For a prosthetic thumb we need the moving end that meets the index finger. Datum: its hinge axis along x; z along the thumb, +y toward the palm.

It straddles a nose 16 wide with a radius of 7.5, and turns on a 3 mm pin, 22 long, that runs free in the nose. It may fold 30° toward +y, where the base's shoulder waits 70° from z. A torsion spring round the pin returns it with about 12 N mm: its 0.6 mm leg lies at x = −2.2, is 10.5 long, and points 14° from z toward +y.

A front cap meets it on the plane y = −3. The cap has 1.6 mm screw holes at z = 17 and 29, on spigots 3.8 wide and 0.8 high, and takes the thumb's stop.

The pen that is pinched touches at y = 2.6, z = 43.7, with its contact plane square to a line 35° from z toward +y. It presses with 14 N through a silicone pad 8 × 1.5. Five a year.

The pen's force passes the hinge at 23 mm, so the end sees 14 × 23 = 322 N mm, little for a body 23 mm wide. It can be hollow: 2.2 mm walls from z = 10.5 to 37, with columns round the two screws.

Two cheeks hold the pin. They start 0.25 outside the nose and are about 3.2 mm thick. The pin is pressed in them and turns in the nose, so the wear lies in the longer bearing. The bore round the nose has 0.3 of clearance.

The lower end is cut at 40° from z, which meets the base's shoulder after 30° of folding. A slot 1.4 mm wide takes the spring's leg, which bears on its flank.

The tip is cut flat, square to the pen's force, with an 8.2 mm seat 1 mm deep; the pad stands 0.5 proud.

Screws enter from the palm's side, with sunk heads. The piece is printed in resin, tip up, and both cheeks are reamed in one pass so that the pin runs straight.

The model, in FreeCAD:

```python
"""Thumb end."""

import math
import FreeCAD as App
import Part
from FreeCAD import Vector

THUMB_POSE = 35
GAP = 0.25                                  # between printed faces that slide
SHAFT_PRESS = 2.97
SMALL_CLEAR, SMALL_HEAD = 2.3, 4.3
BOSS, DOWEL_D, DOWEL_H = 5.4, 3.8, 0.8      # screw bosses, and the spigots on them that locate a cover
THUMB_AXIS = (-27, -18.5)
THUMB_HINGE = (-27.5, 94)
BASE_HALF = 8
BASE_SEAM = -2.6
BASE_NOSE = 7.5
BASE_SHOULDER = -35
BASE_CHIN = 122
THUMB_FOLD = 30
THUMB_ROWS = [(-8, -11, 11, -10, 9, 3.4), (2, -11.5, 11.5, -11, 9.6, 3.2), (12, -11.6, 11.6, -11, 9.8, 2.8), (24, -11, 11, -9.6, 9, 2.6), (34, -10, 10, -7.6, 8, 2.5),
              (41, -8.6, 8.6, -5.6, 7.2, 2.4), (45.5, -6, 6, -3, 6, 2.2), (47.5, -2.4, 2.4, 0, 4, 2)]
THUMB_SEAM, THUMB_CHEEK, THUMB_SCREWS, THUMB_SCREW_SEAT, THUMB_ROOM = -3, 7, (17, 29), 2.6, (10.5, 37)
THUMB_WINDING = (2.6, 0.6, 0.62, 2)         # the hinge's spring: radius, wire, pitch, turns
THUMB_COIL_LEGS = (7.5, 10.5)
THUMB_COIL_ANGLES = (195, THUMB_POSE - 14)
GRIP_D, GRIP_T, GRIP_SEAT = 8, 1.5, 1       # silicone pads, sunk into the two faces that pinch
PEN_D = 10
PEN_AT = (-69, 136.3)
FAR = 200
ALL = (-FAR, FAR)
X, Y = Vector(1, 0, 0), Vector(0, 1, 0)


def turn(r, angle, about=(0, 0)):
    """The point (y, z) that lies r from about, turned from z toward -y, away from the palm."""
    return about[0] - r * math.sin(math.radians(angle)), about[1] + r * math.cos(math.radians(angle))


def block(x, y, z):
    """A box between two values of x, of y and of z."""
    return Part.makeBox(x[1] - x[0], y[1] - y[0], z[1] - z[0], Vector(x[0], y[0], z[0]))


def point(axis, at, along):
    """The point at that value on the axis "x", "y" or "z"; at gives its other two coordinates."""
    i = "xyz".index(axis)
    return Vector(*at[:i], along, *at[i:])


def rod(axis, at, d, span):
    """A cylinder along the axis, between two values."""
    return Part.makeCylinder(d / 2, span[1] - span[0], point(axis, at, span[0]), point(axis, (0, 0), 1))


def lead_in(axis, at, d, mouth, inward, size=0.3):
    """A chamfer on the mouth of a hole."""
    return Part.makeCone(d / 2 + size, d / 2 - size, 2 * size, point(axis, at, mouth), point(axis, (0, 0), inward))


def pin_hole(at, d, span, axis="x"):
    """A hole for a pin, with a lead-in at both ends."""
    return [rod(axis, at, d, span), lead_in(axis, at, d, span[0], 1), lead_in(axis, at, d, span[1], -1)]


def dowel(at, seam):
    """The seat of a spigot round a screw, from a seam along y."""
    return Part.makeCylinder(DOWEL_D / 2 + 0.1, DOWEL_H, Vector(at[0], seam, at[1]), Y)


def fan(start, end, centre=(0, 0), r=60):
    """The corners of a wedge in a side profile, between two angles."""
    return [centre, *(turn(r, start + (end - start) * k / 4, centre) for k in range(5))]


def profile(corners, r, half):
    """A side profile, extruded to half on both sides: a polygon of points (y, z) and a circle about the hinge."""
    points = [Vector(-half, y, z) for y, z in corners]
    prism = Part.Face(Part.makePolygon(points + points[:1])).extrude(X * (2 * half))
    return prism.fuse(rod("x", (0, 0), 2 * r, (-half, half))).removeSplitter()


def spline(points, start, end):
    """A cubic curve through points at parameters 0, 1, 2..., with the given derivatives at its ends."""
    last = len(points) - 1
    diagonal = [2] + [4] * (last - 1) + [2]
    right = [points[0] * 3 + start, *(p * 6 for p in points[1:-1]), points[-1] * 3 - end]
    for i in range(1, last + 1):
        right[i] = right[i] - right[i - 1] * (1 / diagonal[i - 1])
        diagonal[i] -= 1 / diagonal[i - 1]
    inner = [right[last] * (1 / diagonal[last])]
    for i in range(last - 1, -1, -1):
        inner = [(right[i] - inner[0]) * (1 / diagonal[i])] + inner
    poles = [points[0], points[0] + start * (1 / 3), *inner[1:-1], points[-1] - end * (1 / 3), points[-1]]
    curve = Part.BSplineCurve()
    curve.buildFromPolesMultsKnots(poles, [4] + [1] * (last - 1) + [4], [float(k) for k in range(last + 1)], False, 3)
    return curve.toShape()


def section(z, x0, x1, y0, y1, n):
    """The outline across z. n: 2 an ellipse, 4 nearly square."""
    x, half, mid, edges = (x0 + x1) / 2, (x1 - x0) / 2, (y0 + y1) / 2, []
    for high in (y1 - mid, y0 - mid):
        turns = [k * math.pi / 400 for k in range(401)]
        fine = [Vector(x + half * math.copysign(abs(math.cos(t)) ** (2 / n), math.cos(t)), mid + high * round(math.sin(t), 12) ** (2 / n), z) for t in turns]
        run = [0]
        for a, b in zip(fine, fine[1:]):
            run.append(run[-1] + (b - a).Length)
        points = [fine[0]]
        for k in range(1, 12):
            s = run[-1] * k / 12
            i = max(j for j in range(400) if run[j] <= s)
            points.append(fine[i] + (fine[i + 1] - fine[i]) * ((s - run[i]) / (run[i + 1] - run[i])))
        points.append(fine[-1])
        way = Y * math.copysign(run[-1] / 12, high)
        edges.append(spline(points, way, way * -1))
    return Part.Wire(edges)


def even(rows, count=22):
    """Rows at even steps, on curves that pass through the given ones and never overshoot them."""
    steps = [math.hypot(b[0] - a[0], max(abs(v - u) for u, v in zip(a[1:5], b[1:5]))) for a, b in zip(rows, rows[1:])]
    rates = [[(v - u) / h for u, v in zip(a, b)] for a, b, h in zip(rows, rows[1:], steps)]
    slopes = [rates[0], *([2 * p * q / (p + q) if p * q > 0 else 0 for p, q in zip(a, b)] for a, b in zip(rates, rates[1:])), rates[-1]]
    for i in range(count):
        s, k = i * sum(steps) / (count - 1), 0
        while k < len(steps) - 1 and s > steps[k]:
            s, k = s - steps[k], k + 1
        t, h = s / steps[k], steps[k]
        yield [a + (b - a) * t * t * (3 - 2 * t) + h * t * (1 - t) * ((1 - t) * p - t * q) for a, b, p, q in zip(rows[k], rows[k + 1], slopes[k], slopes[k + 1])]


def body(rows):
    """A smooth solid along z through rows."""
    return Part.makeLoft([section(*row) for row in even(rows)], True, False, False, 8)


def inset(rows, wall):
    """The rows of the room inside a wall."""
    out = []
    for k, row in enumerate(rows):
        a, b = rows[max(k - 1, 0)], rows[min(k + 1, len(rows) - 1)]
        step = [wall * math.hypot(1, (v - u) / (b[0] - a[0])) for u, v in zip(a, b)]
        out.append((row[0], row[1] + step[1], row[2] - step[2], row[3] + step[3], row[4] - step[4], row[5]))
    return out


def pinch_face(place):
    """The flat that meets the pen, with the seat of its pad."""
    flat = block(ALL, (-15, 15), (GRIP_SEAT, GRIP_SEAT + PEN_D))
    pad = rod("z", (0, 0), GRIP_D + 0.2, (0, GRIP_SEAT))
    return [s.transformed(place.toMatrix()) for s in (flat, pad)]


def thumb_end_shell():
    """End piece and cap as one."""
    rest, folded = BASE_CHIN - THUMB_POSE, BASE_SHOULDER - THUMB_POSE + THUMB_FOLD
    shell = body(THUMB_ROWS)
    shell = shell.common(profile(fan(folded - 25, rest, r=80), THUMB_CHEEK, 20))
    shell = shell.cut(profile(fan(rest, 360 + folded), BASE_NOSE + 0.3, BASE_HALF + GAP))
    for tool in pinch_face(THUMB_END.inverse() * GRIP):
        shell = shell.cut(tool)
    room = body(inset(THUMB_ROWS[1:6], 2.2)).common(block(ALL, ALL, THUMB_ROOM))
    for z in THUMB_SCREWS:
        room = room.cut(rod("y", (0, z), BOSS + 1.2, ALL))
    return shell.cut(room)


def thumb_spring_slot():
    # The spring's long leg bears on the outer flank of this slot
    r, wire, pitch, turns = THUMB_WINDING
    first, second = THUMB_COIL_ANGLES
    sweep = 360 * turns + (first + 180 - second) % 360
    far = BASE_SEAM + 2.3 - pitch * sweep / 360
    angle = second - THUMB_POSE
    place = App.Placement(Vector(far, *turn(r, angle + 90)), App.Rotation(X, angle))
    return block((-0.7, 0.7), (-wire / 2, 2.5), (0, THUMB_COIL_LEGS[1] + 0.6)).transformed(place.toMatrix())


THUMB_BASE = App.Placement(Vector(*THUMB_AXIS, 0), App.Rotation())
THUMB_END = THUMB_BASE * App.Placement(Vector(0, *THUMB_HINGE), App.Rotation(X, THUMB_POSE))
# The floor of the grip pad's seat, looking at the pen from below
GRIP = App.Placement(Vector(THUMB_AXIS[0], PEN_AT[0], PEN_AT[1] - (PEN_D / 2 + GRIP_T)), App.Rotation())

end = thumb_end_shell()
end = end.common(profile([(THUMB_SEAM, 0), (THUMB_SEAM, FAR), (20, FAR), (20, 0)], THUMB_CHEEK + 0.01, 20))
cuts = []
for span in ((-THUMB_ROWS[1][2], -BASE_HALF - GAP), (BASE_HALF + GAP, THUMB_ROWS[1][2])):
    cuts += pin_hole((0, 0), SHAFT_PRESS, span)
cuts.append(thumb_spring_slot())
for z in THUMB_SCREWS:
    cuts.append(rod("y", (0, z), SMALL_CLEAR, ALL))
    cuts.append(rod("y", (0, z), SMALL_HEAD, (THUMB_SEAM + THUMB_SCREW_SEAT, FAR)))
    cuts.append(dowel((0, z), THUMB_SEAM))
for tool in cuts:
    end = end.cut(tool)

result = end.removeSplitter()
Part.show(result)
```
